- Holds a mini quadcopter's cell and its charge board. The user slides it in and out at the tail with one hand, without a tool.
- Datum: centre line, mid-length, ground; y rearward, z up, mm.
- Bay: guides at x ±10.4, rails at z 7.2, front stops at y −15.7. Tail outline (10.3, 25.9), (9.2, 27.3), (6, 28.8), (0, 29.3).
- Catches in the bay: x 3.1 to 5.2 each side, front face y 27.0, top z 4.55. Between them the belly is open, 6.1 wide.
- Lid: closes the case at z 15.7.
- Cell: 17 wide, 7 high, 32 long, with a 1 mm pad behind it. Leads 0.45 thick pass beside it.
- Socket: 8.4 x 2.8 x 3.2, centre z 14.1, at the front.
- Charge board: 17.6 wide, y 22.4 to 27.6, underside z 11.9. Its USB mouth needs 8.4 x 3.4.
- Pack: 11.5 g; landings at ten times its weight.
- 300,000 a year.

Since the pouch cell is soft, the case needs a closed floor and sides. It is an ABS moulding with 1.1 mm walls. Between two cross walls the cell and its pad have 33 mm. The inside is about 18 mm wide, which leaves room for leads, and 0.4 mm stays free above the cell for swelling.

The latch is a tongue under the floor, so it costs no extra piece. It is 9.2 mm wide and 1.3 mm thick, with a barb on each side of a ribbed grip that the finger reaches through the belly. To let go it lifts 0.85 mm at 13.5 mm from its root: 1.5 × 1.3 × 0.85 / 13.5² = 0.9% strain, at 3 to 4 N. A landing pulls with only 1.1 N. The heel meets the floor before the tongue is bent too far. A slide from the tail forms the gap above it.

The front edges are chamfered to find the bay. Two ribs carry the charge board, and notches in the rim take the socket and the USB plug.

The model, in CadQuery:

```python
"""Battery case."""

import math
import cadquery as cq

WALL, RIB = 1.15, 1.0
DRAFT = 1.0
LEAST_DRAFT = 0.6
LEAN = math.tan(math.radians(DRAFT))
BELLY = 2.5
SEAM = 18.6
SIDE, WAIST, FRONT, TAIL = 14.5, 12.6, -26.3, 29.3
PLAN = [(SIDE, FRONT), (SIDE, -8.1), (WAIST, -5.4), (WAIST, 9.2), (SIDE, 10.6), (11.6, 24.2), (9.2, 27.3), (6, 28.8), (0, TAIL)]
PLAY = 0.1
CHARGE_Z = 11.9
CHARGE_PLAN = [(8.8, 22.4), (8.8, 25.4), (4.8, 27.6)]
CHARGE_RIB_X = 6.3
PACK_HALF = 10.3
PACK_FRONT = -15.9
PACK_BOTTOM = 7.2
PACK_TOP = 16.7
PACK_WALL = 1.1
PACK_NOSE = 0.8
PACK_PLAN, LID_Z = [(PACK_HALF - PACK_NOSE, PACK_FRONT), (PACK_HALF, PACK_FRONT + 2 * PACK_NOSE), (PACK_HALF, 25.9), *PLAN[-3:]], PACK_TOP - RIB
CELL_SIZE, PROTECTION_SIZE, CELL_PAD = (17, 30, 7), (16, 2, 4.5), (15, 6, 1)  # 701730 pouch cell, 32 long with its protection board
PLUG_Z = 14.1
SOCKET_SIZE = (8.4, 2.8, 3.2)
USB_OPENING = (8.4, 3.4)  # micro-USB B with its flared mouth
GRIP_HALF, GRIP_FROM, GRIP_TO, GRIP_PITCH = 2.8, 23, 27.6, 1.4
LATCH_HALF = 4.6
LATCH_ROOT = 13.2
LATCH_THICK = 1.3
LATCH_GAP = 1.15
LATCH_HEEL = 28.8
HEEL_GAP = 1.35
BARB_Y = 26.7
BARB_Z = 3.7


def both_sides(half):
    return [*half, *((-x, y) for x, y in reversed(half) if x)]


def level(half, z, inset=0.0):
    """The whole outline at height z, drawn in by inset, with mitred corners."""
    points = [cq.Vector(x, y, z) for x, y in both_sides(half)]
    inward = [cq.Vector(0, 0, 1).cross(b - a).normalized() for a, b in zip(points, points[1:] + points[:1])]
    corners = [p + (m + n) * (inset / (1 + m.dot(n))) for p, m, n in zip(points, inward[-1:] + inward, inward)]
    return cq.Wire.makePolygon(corners, close=True)


def across(y):
    """A workplane across the aircraft at y, with x to the left side and z up; its normal points forward."""
    return cq.Workplane("XZ", origin=(0, y, 0))


PARTITION = PACK_WALL + PLAY
CELL_FRONT = PACK_FRONT + SOCKET_SIZE[1] + PARTITION
CELL_BACK = CELL_FRONT + PROTECTION_SIZE[1] + CELL_SIZE[1]
CELL_Z = PACK_BOTTOM + PACK_WALL


def pack_level(z, inset=0.0):
    return level(PACK_PLAN, z, inset + (SEAM - z) * LEAN)


def pack_room():
    return cq.Workplane(obj=cq.Solid.makeLoft([pack_level(CELL_Z, PACK_WALL), pack_level(LID_Z, PACK_WALL)], True))


def latch_gap():
    """Seen from the side, the gap between the latch and the closed floor over it. The heel stops against the floor before the latch is bent too far."""
    return [(LATCH_ROOT, PACK_BOTTOM - 0.15), (LATCH_ROOT, PACK_BOTTOM - LATCH_GAP), (LATCH_HEEL, PACK_BOTTOM - HEEL_GAP), (LATCH_HEEL, PACK_BOTTOM)]


def latch():
    """A tongue under the floor, with a barb on each side of its ribbed grip."""
    root, pad, heel = PACK_BOTTOM - LATCH_GAP - LATCH_THICK, BELLY + 0.25, PACK_BOTTOM - HEEL_GAP
    tongue = (
        cq.Workplane("YZ")
        .polyline([(LATCH_ROOT - 2, PACK_BOTTOM), (LATCH_ROOT - 0.9, root), (GRIP_FROM, root - PLAY), (BARB_Y - 0.8, BARB_Z), (BARB_Y, BARB_Z), (BARB_Y, PACK_BOTTOM)])
        .close()
        .extrude(LATCH_HALF, both=True)
    )
    grip = (
        cq.Workplane("YZ")
        .polyline([(GRIP_FROM, PACK_BOTTOM), (GRIP_FROM, pad), (GRIP_TO, pad), (LATCH_HEEL, heel - RIB), (LATCH_HEEL, PACK_BOTTOM)])
        .close()
        .extrude(GRIP_HALF, both=True)
    )
    ribs = (
        cq.Workplane("YZ")
        .center((GRIP_FROM + GRIP_TO) / 2, pad)
        .rarray(GRIP_PITCH, 1, 3, 1)
        .circle(0.35)
        .extrude(GRIP_HALF, both=True)
    )
    gap = (
        cq.Workplane("YZ")
        .polyline(latch_gap())
        .close()
        .extrude(LATCH_HALF, both=True)
        .edges("|X")
        .edges("<Y")
        .fillet(0.45)
    )
    return tongue.union(grip.union(ribs)).cut(gap)


def make_battery_case():
    rear_wall = CELL_BACK + CELL_PAD[2]
    floor = cq.Workplane("XY", origin=(0, 0, CELL_Z))
    case = cq.Workplane(obj=cq.Solid.makeLoft([pack_level(PACK_BOTTOM), pack_level(LID_Z)], True))
    nose = (
        cq.Workplane("YZ")
        .polyline([(PACK_FRONT, PACK_BOTTOM), (PACK_FRONT + PACK_NOSE + 0.2, PACK_BOTTOM), (PACK_FRONT, PACK_BOTTOM + PACK_NOSE + 0.2)])
        .close()
        .extrude(PACK_HALF, both=True)
    )
    case = case.cut(nose).cut(pack_room())
    # the socket's seat, and the walls at both ends of the cell
    seat = (
        cq.Workplane("XY", origin=(0, PACK_FRONT + 0.6, CELL_Z))
        .pushPoints([(-(SOCKET_SIZE[0] - 1) / 2, 0), ((SOCKET_SIZE[0] - 1) / 2, 0)])
        .rect(WALL, SOCKET_SIZE[1], centered=(True, False))
        .extrude(PLUG_Z - SOCKET_SIZE[2] / 2 - CELL_Z, taper=LEAST_DRAFT)
    )
    front_end = (
        floor.pushPoints([(0, CELL_FRONT - PARTITION)])
        .rect(SOCKET_SIZE[0] + 2, PARTITION, centered=(True, False))
        .extrude(LID_Z - CELL_Z, taper=LEAST_DRAFT)
    )
    rear_end = (
        cq.Workplane("XY", origin=(0, rear_wall, CELL_Z))
        .rect(CELL_SIZE[0] - 1, PARTITION, centered=(True, False))
        .extrude(LID_Z - CELL_Z, taper=LEAST_DRAFT)
    )
    case = case.union(seat).union(front_end).union(rear_end)
    # the charge board lies on two ribs, shut in by the walls
    charge_ribs = (
        cq.Workplane("XY", origin=(0, rear_wall + 0.5, CELL_Z))
        .pushPoints([(CHARGE_RIB_X, 0), (-CHARGE_RIB_X, 0)])
        .rect(WALL, CHARGE_PLAN[-1][1] - rear_wall - 0.3, centered=(True, False))
        .extrude(CHARGE_Z - CELL_Z, taper=LEAST_DRAFT)
    )
    case = case.union(charge_ribs)
    # notches for the socket and the USB plug
    socket = cq.Workplane("XY", origin=(0, PACK_FRONT, LID_Z - SOCKET_SIZE[2])).box(
        SOCKET_SIZE[0] + PLAY, 2 * PACK_WALL + 0.4, SOCKET_SIZE[2], centered=(True, True, False)
    )
    plug = (
        across(TAIL + 1)
        .polyline(both_sides([(USB_OPENING[0] / 2, LID_Z - USB_OPENING[1]), (USB_OPENING[0] / 2 + PLAY, LID_Z)]))
        .close()
        .extrude(4)
    )
    return case.cut(socket).cut(plug).union(latch())


result = make_battery_case()
```
